A robot's elbow is open at the back, and a cable bundle about 14 mm thick makes a loop there that winds and unwinds as the forearm rolls. The cover must give the loop room and keep it from snagging. The datum is the forearm's roll axis where it meets the flat seam. The casting's section there is 116 mm wide at the axis and 82 mm wide at its foot, 75 mm below. Its top is a 65 mm wide block that ends 60 mm above. M4 tapped holes lie at 48 mm either side, 41.5 up, and 35 mm either side, 68.5 down. The loop's centreline reaches 22 mm behind the seam. The elbow swings about a cross axis 54 mm ahead of the seam, and everything must pass within 110 mm of that axis and 59.5 mm of the mid-plane. Yearly need: 1,500, for indoor use.

The loop needs 22 + 7 = 29 mm behind the seam. I make the cover 32 mm deep with a 2.5 mm wall, which leaves 29.5 mm inside. That is close, so the inside is smooth and its corners are rounded, and a bundle that touches it slides.

Only the middle needs the full depth. Above and below it the back slopes toward the seam, and the sides slope in as well. The farthest corner then swings about 95 mm from the cross axis, against the 110 allowed. At the seam the cover is as wide as the casting, 58 mm each side, which passes the 59.5 mm limit.

A deep shell with sloping faces is a natural injection moulding, and ABS takes the knocks. The walls narrow toward the back by 1.2 mm in 40 for release. Four screws sit in pockets that open to the sides, with 3 mm floors near the seam.

CAD program (CadQuery, mm):

```python
"""Head cover. The origin is the roll axis at the seam, on which the rim lies (z = 0); y points up and z to the back."""

import math
import cadquery as cq

CLEAR = {2.5: 2.9, 3: 3.4, 4: 4.5, 5: 5.5, 6: 6.6, 8: 9}


def polar(r, angle, at=(0, 0)):
    return at[0] + r * math.cos(math.radians(angle)), at[1] + r * math.sin(math.radians(angle))


ELBOW_REAR = -54
ELBOW_TOP = 60
ELBOW_BOTTOM = -75
HEAD_X = -86
ELBOW_HALF = [(41, ELBOW_BOTTOM, 5), (43, -49, 4), (54, -40, 5), (58, -22, 20), (58, 22, 20), (56, 36, 8), (52, 46.5, 4), (40, 49, 4), (22, ELBOW_TOP, 4)]
CREST_HALF = [(33.8, 52.8, 1), (32.6, ELBOW_TOP, 1)]
HEAD_HALF = ELBOW_HALF[:-1] + CREST_HALF
HEAD_SECTION = HEAD_HALF + [(-y, z, r) for y, z, r in reversed(HEAD_HALF)]
HEAD_SCREWS = [(48, 41.5, 40), (-48, 41.5, 140), (35, -68.5, -45), (-35, -68.5, -135)]


def wrap(work, circles):
    """Draws round circles (x, y, r), taken anticlockwise, and the tangents between them; r < 0 is a hollow, r = 0 a corner."""
    pairs = list(zip(circles, circles[1:] + circles[:1]))
    ways = [math.degrees(math.atan2(b[1] - a[1], b[0] - a[0]) - math.acos((a[2] - b[2]) / math.dist(a[:2], b[:2])))
            for a, b in pairs]
    work = work.moveTo(*polar(circles[0][2], ways[-1], circles[0]))
    for k, (a, b) in enumerate(pairs):
        if a[2]:
            sweep = (ways[k] - ways[k - 1]) % math.copysign(360, a[2])
            work = work.threePointArc(*(polar(a[2], ways[k - 1] + sweep * t, a) for t in (0.5, 1)))
        work = work.lineTo(*polar(b[2], ways[k], b))
    return work.close()


def outline(work, corners, inset=0):
    """A polygon through corners (x, y) or (x, y, radius), taken anticlockwise, drawn in by inset."""
    normals = [cq.Vector(b[1] - a[1], a[0] - b[0]).normalized() for a, b in zip(corners, corners[1:] + corners[:1])]
    circles = []
    for k, (x, y, *given) in enumerate(corners):
        m, n, r = normals[k - 1], normals[k], given[0] if given else 0
        sign = math.copysign(1, m.cross(n).z)
        r = sign * max(r - sign * inset, 1) if r else 0
        at = cq.Vector(x, y) - (m + n) * ((inset + r) / (1 + m.dot(n)))
        circles.append((at.x, at.y, r))
    return wrap(work, circles)


def ear(work, x, y, way, r, reach=20):
    """A round-ended tongue from (x, y) outward: a screw's pocket, or the outside of the wall round it."""
    end = polar(reach, way, (x, y))
    return wrap(work, [(x, y, r), (*polar(r, way - 90, end), 0), (*polar(r, way + 90, end), 0)])


def tapered_ear(screw, r, bottom, top):
    """An ear that widens from r at the bottom towards the top."""
    low = ear(cq.Workplane("XY", origin=(0, 0, bottom)), *screw, r)
    return ear(low.workplane(offset=top - bottom), *screw, r + 0.12 * (top - bottom)).loft(ruled=True)


COVER_WALL = 2.5
COVER_SEAT = 3
COVER_R = COVER_WALL / 2


def blunted(hollow, radius):
    """A cover's room with its ridges rounded, but for those of its open side: they are the moulding's inside corners."""
    body = hollow.solids().val()

    def is_ridge(edge):
        middle = edge.positionAt(0.5)
        normals = [face.normalAt(middle) for face in edge.ancestors(body, "Face").Faces()]
        a, b = normals[0], normals[-1]
        return math.degrees(a.getAngle(b)) > 20 and not body.isInside(middle + (a - b).normalized() * 0.05)

    return hollow.edges("not <Z").filter(is_ridge).fillet(radius)


def screw_pockets(body, screws, d, r, seat, top, radius=COVER_R):
    for screw in screws:
        body = body.cut(tapered_ear(screw, r, seat, top).faces("<Z").edges().fillet(radius))
    holes = (
        cq.Workplane("XY", origin=(0, 0, -1))
        .pushPoints([(x, y) for x, y, way in screws])
        .circle(CLEAR[d] / 2)
        .extrude(seat + 2)
    )
    return body.cut(holes)


def pocket_walls(body, screws, r, top):
    for screw in screws:
        body = body.cut(tapered_ear(screw, r, -1, top))
    return body


def head_body(wall):
    depth = ELBOW_REAR - HEAD_X
    rim = outline(cq.Workplane("XY"), HEAD_SECTION, wall)
    body = outline(rim.workplane(offset=40), HEAD_SECTION, wall + 1.2).loft(ruled=True)
    side = outline(
        cq.Workplane("YZ", origin=(-70, 0, 0)),
        [(70, -10), (15, depth, 5), (-27, depth, 5), (-60, 20, 8), (-88, -10)],
        wall,
    ).extrude(140)
    above = outline(
        cq.Workplane("XZ", origin=(0, 90, 0)),
        [(100, -10), (43, depth + 0.2, 5), (-43, depth + 0.2, 5), (-100, -10)],
        wall,
    ).extrude(180)
    return body.intersect(side).intersect(above)


outside = screw_pockets(head_body(0), HEAD_SCREWS, 4, 5.5, COVER_SEAT, 34)
room = pocket_walls(head_body(COVER_WALL), HEAD_SCREWS, 7.3, 34)

result = outside.cut(blunted(room, COVER_R))
```
